This housing keeps the electronics of a radio-controlled snow plow dry, 549 mm above the ground in snow and salt. Positions are from the middle of its floor. Inside are a 200 × 96 mm circuit board, contactor, fuse holder, receiver and gyro; leads arch up to 78 mm above the floor. Two power stages on the board shed up to 7.5 W each, which a metal block and a soft pad under each lead into the floor. It stands on a plate of 116 × 216 mm with four holes, 90 × 170 mm apart; plate and holes are centred 5 mm aft. Leads enter through a 42 mm seal 45 mm forward. A 12 mm switch and a 16 mm stop button face aft, and a 24 mm charging socket faces down. The lid is 309 × 243 mm inside, and is held by an M5 screw in the middle of each side, 67 mm up, in a rivet nut that takes a 7 mm hole. A hand may press on the rear edge with 300 N. Output is 60 a year.

Heat must leave a sealed box, so the walls themselves have to conduct. I use 1.5 mm aluminium 5052-H32, which also folds without cracking and resists salt. With both power stages at their peak, 15 W through a floor of 0.073 m² at about 10 W/m²K means some 20 K above the outside air.

The box is one laser-cut blank, folded up into a pan of 306 × 240 mm. That leaves 1.5 mm a side under the lid, and 84.5 mm of height clears the arching leads. Tabs 10 mm long on the side walls wrap round the corners, so the seams lie on flat faces beside the bends, where they are easy to weld shut.

Under a hand 80 mm wide, the rear wall's edge sees only 300 / (80 × 1.5) = 2.5 MPa. A strip of wall that wide, standing alone on a fixed foot, would buckle at π² × 70 000 × 22.5 / (2 × 84.5)² = 540 N. The floor works hardest, as the wall's outer face lies 7 mm behind the plate: 300 × 7 / (80 × 1.5² / 6) = 70 MPa in bending, against a yield of about 160 MPa. That is in the middle, over the plate. At a corner the hand's middle lies 113 mm out, and the stiff wall loads the floor at the plate's end with about 300 / 116 × (1 + 6 × 113 / 116) = 17.7 N/mm. That gives 17.7 × 7 / (1.5² / 6) = 330 MPa, so there the floor would stay bent. The plate, 5 mm steel, must therefore be 290 mm wide along its rear 30 mm, which still clears the charging socket. Each arm then bends at 300 × 55 / (30 × 5² / 6) = 132 MPa, against a yield of 235 MPa. Leads, charging socket and aerial enter through the floor, where no snow falls on them. The rear wall has only the switch and stop button, and the front a 6 mm hole for a breather. Standoffs and studs press into plain round holes in the floor.

CAD program (FreeCAD, mm):

```python
"""Control box. Origin under the middle of its floor, y aft and z up.

The constants place things on the plow, with y from its drive axle and z from the ground; BOX_Y and BOX_Z are taken off below.
"""

import math

import FreeCAD as App
import Part
from FreeCAD import Vector

THIN_SHEET = 1.5
THIN_BEND = 2.5
SEAM, RELIEF = 0.5, 1.5  # gap between flanges at a folded corner, and the relief under it
SLIP = 0.2  # play on the diameter where a piece passes through a cut opening
CLEAR = {3: 3.4, 4: 4.5, 5: 5.5, 6: 6.6, 8: 9, 10: 11, 12: 12.5}  # clearance holes
FRONT_Y = -83
POST = 60
POST_Y = FRONT_Y + POST / 2
POST_PLATE_Y = -3
STUD_PITCH = (90, 170)
HARNESS_D = 42
LID_TOP = 639
BOX_Y = -8
BOX_W, BOX_L, BOX_Z = 306, 240, 549
CORNER_TAB = 10  # the seam lies beside the corner
GASKET_T = 6
GASKET_SQUEEZE = 2
BOX_H = LID_TOP - THIN_SHEET - GASKET_T + GASKET_SQUEEZE - BOX_Z
LID_SCREW_Z = 616
RIVET_NUT_D = 7
BREATHER_X, BREATHER_Z, BREATHER_HOLE = 126, 594, 6
AERIAL_AT = (138, -12)
AERIAL_HOLE = 6
SWITCH_X = 106
SWITCH_Z = 590
SWITCH_D = 12
STOP_X, STOP_Z, STOP_D = 27, 586, 16
CHARGE_AT, CHARGE_D, CHARGE_SCREWS = (122, 42), 24, [(-9.5, 12), (9.5, -12)]  # XLR D-size cut-out
CONTACTOR_AT = (-105, -70)
CONTACTOR_PITCH = 66
GYRO_AT = (78, -66)
GYRO_PITCH = 40
TAP_FUSE_AT, TAP_FUSE_PITCH = (-68, -45), 44
BOARD_AT = (-42, 55)
STANDOFF_D = 4.2
BRIDGE_X = 60
BOARD_HOLES = [(x, y) for x in (-95, -24, 24, 95) for y in (-43, 43)] + [(x, -1) for x in (-BRIDGE_X, BRIDGE_X)]
BOX_STUD, BOX_STUDS = 6, [(x * STUD_PITCH[0] / 2, y * STUD_PITCH[1] / 2) for x in (-1, 1) for y in (-1, 1)]


def folded(points, thickness, radius):
    """The section of a sheet folded square into a channel, from the four corners of its middle line."""
    start, a, b, end = [Vector(*p) for p in points]
    across, up = (b - a).normalize(), (start - a).normalize()
    middle = radius + thickness / 2
    center_a = a + (across + up) * middle
    center_b = b + (up - across) * middle

    def skin(r):
        """One face of the sheet, with its two ends."""
        first = start - across * (r - middle)
        last = end + across * (r - middle)
        a1, a2 = center_a - across * r, center_a - up * r
        b1, b2 = center_b - up * r, center_b + across * r
        a_mid = center_a - (across + up) * (r / math.sqrt(2))
        b_mid = center_b + (across - up) * (r / math.sqrt(2))
        edges = [
            Part.makeLine(first, a1),
            Part.Arc(a1, a_mid, a2).toShape(),
            Part.makeLine(a2, b1),
            Part.Arc(b1, b_mid, b2).toShape(),
            Part.makeLine(b2, last),
        ]
        return edges, first, last

    inner, inner_first, inner_last = skin(radius)
    outer, outer_first, outer_last = skin(radius + thickness)
    outline = inner + [Part.makeLine(inner_last, outer_last)] + outer[::-1] + [Part.makeLine(outer_first, inner_first)]
    return Part.Face(Part.Wire(outline))


def pan(width, length, height):
    """Four walls folded up from a floor; tabs of the side walls wrap the corners."""
    # seams and corner reliefs are TIG welded shut, and drawn as folded, without the weld
    t, mid, bend = THIN_SHEET, THIN_SHEET / 2, THIN_SHEET + THIN_BEND
    x, y, butt = width / 2 - mid, length / 2 - mid, width / 2 - bend - CORNER_TAB
    half = length / 2 - bend
    sides = folded([(-x, -half, height), (-x, -half, mid), (x, -half, mid), (x, -half, height)], t, THIN_BEND)
    sides = sides.extrude(Vector(0, 2 * half, 0))
    pieces = []
    for half, top in ((butt - SEAM, height), (width / 2 - bend, bend + RELIEF - SEAM)):
        section = folded([(-half, -y, top), (-half, -y, mid), (-half, y, mid), (-half, y, top)], t, THIN_BEND)
        pieces.append(section.extrude(Vector(2 * half, 0, 0)))
    for side in (-1, 1):
        wrap = folded([(side * butt, -y, height), (side * x, -y, height), (side * x, y, height), (side * butt, y, height)], t, THIN_BEND)
        pieces.append(wrap.extrude(Vector(0, 0, -(height - bend - RELIEF))))
    return sides.multiFuse(pieces).removeSplitter()


FEET = [(x, y + side * pitch / 2) for (x, y), pitch in ((CONTACTOR_AT, CONTACTOR_PITCH), (GYRO_AT, GYRO_PITCH), (TAP_FUSE_AT, TAP_FUSE_PITCH)) for side in (-1, 1)]


def box_floor_holes():
    """x, y and diameter, from the middle of the floor."""
    holes = [(0, POST_Y, HARNESS_D), (*CHARGE_AT, CHARGE_D), (*AERIAL_AT, AERIAL_HOLE)]
    holes += [(CHARGE_AT[0] + x, CHARGE_AT[1] + y, CLEAR[3]) for x, y in CHARGE_SCREWS]
    holes += [(x, y, CLEAR[4]) for x, y in FEET]
    return [(x, y - BOX_Y, d) for x, y, d in holes]


STANDOFFS = [(BOARD_AT[0] + x, BOARD_AT[1] + y - BOX_Y) for x, y in BOARD_HOLES]
CLINCH_HOLES = [(x, y, STANDOFF_D) for x, y in STANDOFFS] + [(x, POST_PLATE_Y + y - BOX_Y, BOX_STUD) for x, y in BOX_STUDS]
BOX_BACK_HOLES = [(SWITCH_X, SWITCH_Z - BOX_Z, SWITCH_D + SLIP), (STOP_X, STOP_Z - BOX_Z, STOP_D + SLIP)]

box = pan(BOX_W, BOX_L, BOX_H)
holes = [Part.makeCylinder(d / 2, THIN_SHEET, Vector(x, y, 0)) for x, y, d in box_floor_holes() + CLINCH_HOLES]
holes += [Part.makeCylinder(d / 2, BOX_L, Vector(x, 0, z), Vector(0, 1, 0)) for x, z, d in BOX_BACK_HOLES]
holes.append(Part.makeCylinder(BREATHER_HOLE / 2, BOX_L, Vector(BREATHER_X, 0, BREATHER_Z - BOX_Z), Vector(0, -1, 0)))
holes.append(Part.makeCylinder(RIVET_NUT_D / 2, BOX_W, Vector(-BOX_W / 2, 0, LID_SCREW_Z - BOX_Z), Vector(1, 0, 0)))

result = box.cut(holes)
Part.show(result)
```
